- Closes the plain end of an air-filled electronics bottle on a vehicle that dives to 6000 m, about 60 MPa outside.
- The bottle is a titanium tube, 270 outside. Its mouth is bored to 164 for a depth of 33, with a 2 mm chamfer at both edges of its end face.
- Four M10 threads in that face, on a 224 circle.
- Two O-rings, 157 x 4, one behind the other.
- One relief valve with a vacuum test port: thread M16 x 1.5, 18 long, open to the inside. It vents at 0.7 bar of inner pressure.
- The cap is taken off on a bench between dives and goes back without special tools.
- Needed: one a year.

The sea presses the cap on with 60 x 57,256 mm² = 3.4 MN, so the screws only hold it on deck. The load passes through the flat ring between cap and tube, about 33,000 mm² after chamfers and holes: 104 MPa. Titanium grade 2, as in the tube, yields at about 275 and sets up no corrosion pair with it.

The cap is turned from a forged blank: a flange 270 x 45 with a spigot 30 long, 75 thick in all. As a plate resting on the tube's mouth it bends at about 94 MPa in the middle. The relief hole may double that at its edge, which still holds.

The spigot is 163.92 across, so 0.08 remains for the rings to bridge. Its two grooves are 5 wide, 12 apart. The relief valve's thread is 22 deep, 50 off centre, and its core hole runs through to the inside.

Without jacking threads the cap doesn't come off with plain tools: it weighs 14 kg, both rings grip it, and its rim is flush with the tube's. So its flange has two M10 jacking holes on the 224 circle, opposite each other and midway between the screw holes, threaded 20 deep from the outside and opened to 11 for the other 25. Two M10 x 80 hexagon screws, threaded right up to the head, push on the tube's end face and lift the cap 35, which brings the whole spigot out. They are taken out before the cap goes back.

CAD program (CadQuery, mm):

```python
"""Blind cap."""

import cadquery as cq

PORT_THREADS = {16: (1.5, 15), 18: (1.5, 14), 24: (1.5, 18), 27: (2, 20), 33: (2, 22)}  # pitch and depth of the ports, which are flat-faced, ISO 9974-1
BOTTLE_D = 270
BOTTLE_SEAT = 164
BOTTLE_CAP_T = 45
BOTTLE_SPIGOT = 30
BOTTLE_CIRCLE = 224
RELIEF_AT = (0, 50)
CLEAR = {3: 3.2, 4: 4.5, 6: 6.6, 8: 9, 10: 11, 12: 13.5, 16: 17.5, 20: 22, 24: 26, 36: 39}


def port_core(m):
    return m - PORT_THREADS[m][0]


BOTTLE_SEAL_Z = (9, 21)
JACK_THREAD_L = 20  # two M10 x 80 screws push the cap off the tube's end face


def bottle_cap():
    spigot, root = BOTTLE_SEAT - 0.08, BOTTLE_SEAT - 6.6
    flange = (
        cq.Workplane("XY")
        .circle(BOTTLE_D / 2)
        .extrude(-BOTTLE_CAP_T)
        .faces("<Z").edges().chamfer(3)
        .faces(">Z").edges().chamfer(1)
    )
    plug = cq.Workplane("XY").circle(spigot / 2).extrude(BOTTLE_SPIGOT).faces(">Z").edges().chamfer(1)
    for z in BOTTLE_SEAL_Z:
        groove = cq.Workplane("XY", origin=(0, 0, z - 2.5)).circle(BOTTLE_SEAT / 2).circle(root / 2).extrude(5)
        plug = plug.cut(groove)
    return (
        flange.union(plug)
        .copyWorkplane(cq.Workplane("XY"))
        .polarArray(BOTTLE_CIRCLE / 2, 45, 360, 4)
        .circle(CLEAR[10] / 2)
        .cutThruAll()
    )


outer_face = cq.Workplane("XY", origin=(0, 0, -BOTTLE_CAP_T))
inner_face = cq.Workplane("XY")

part = (
    bottle_cap()
    .copyWorkplane(outer_face)
    .pushPoints([RELIEF_AT])
    .circle(16 / 2)
    .cutBlind(22)
    .copyWorkplane(outer_face)
    .pushPoints([RELIEF_AT])
    .circle(port_core(16) / 2)
    .cutThruAll()
)
part = (
    part.copyWorkplane(outer_face)
    .polarArray(BOTTLE_CIRCLE / 2, 0, 360, 2)
    .circle(10 / 2)
    .cutBlind(JACK_THREAD_L)
    .copyWorkplane(inner_face)
    .polarArray(BOTTLE_CIRCLE / 2, 0, 360, 2)
    .circle(CLEAR[10] / 2)
    .cutBlind(JACK_THREAD_L - BOTTLE_CAP_T)
)

result = part
```
